Two small motors and their plugs sit inside a robot's forearm, behind a hand opening that needs a lid.

- Opening: 108 × 70 mm with 10 mm corners, in a flat milled face.
- Four M4 threads lie on a 124 × 70 mm rectangle with the same centre.
- The joint is bedded on liquid gasket and must keep out dust and splashes.
- Spatter lands on the outside. Nothing leans on the lid.
- A fitter takes it off to reach the plugs.
- 400 a year, as cheap and light as will do.

With no load but its own screws, the lid can be flat sheet: 2 mm 5052 aluminium, laser-cut and painted. No bend or tool is needed.

At 138 × 84 mm it overlaps the opening by 15 mm at each end and 7 mm along each side, which gives the liquid gasket a continuous land. The four 4.5 mm holes leave M4 screws a little play. They sit 7 mm in from every edge. The corners are rounded to 7 mm, concentric with the holes, so that the rim round each screw is even and no sharp corner meets a hand.

The model, in CadQuery:

```python
"""Side cover."""

import cadquery as cq

CLEAR = {3: 3.4, 4: 4.5, 5: 5.5, 6: 6.6, 8: 9, 10: 11}
SIDE_COVER = (138, 84)
SIDE_COVER_T = 2
SIDE_SCREWS = (124, 70)

t = SIDE_COVER_T

result = (
    cq.Workplane("XY")
    .rect(*SIDE_COVER)
    .extrude(t)
    .edges("|Z")
    .fillet(7)
    .faces(">Z")
    .workplane(origin=(0, 0, t))
    .rarray(*SIDE_SCREWS, 2, 2)
    .hole(CLEAR[4])
)
```
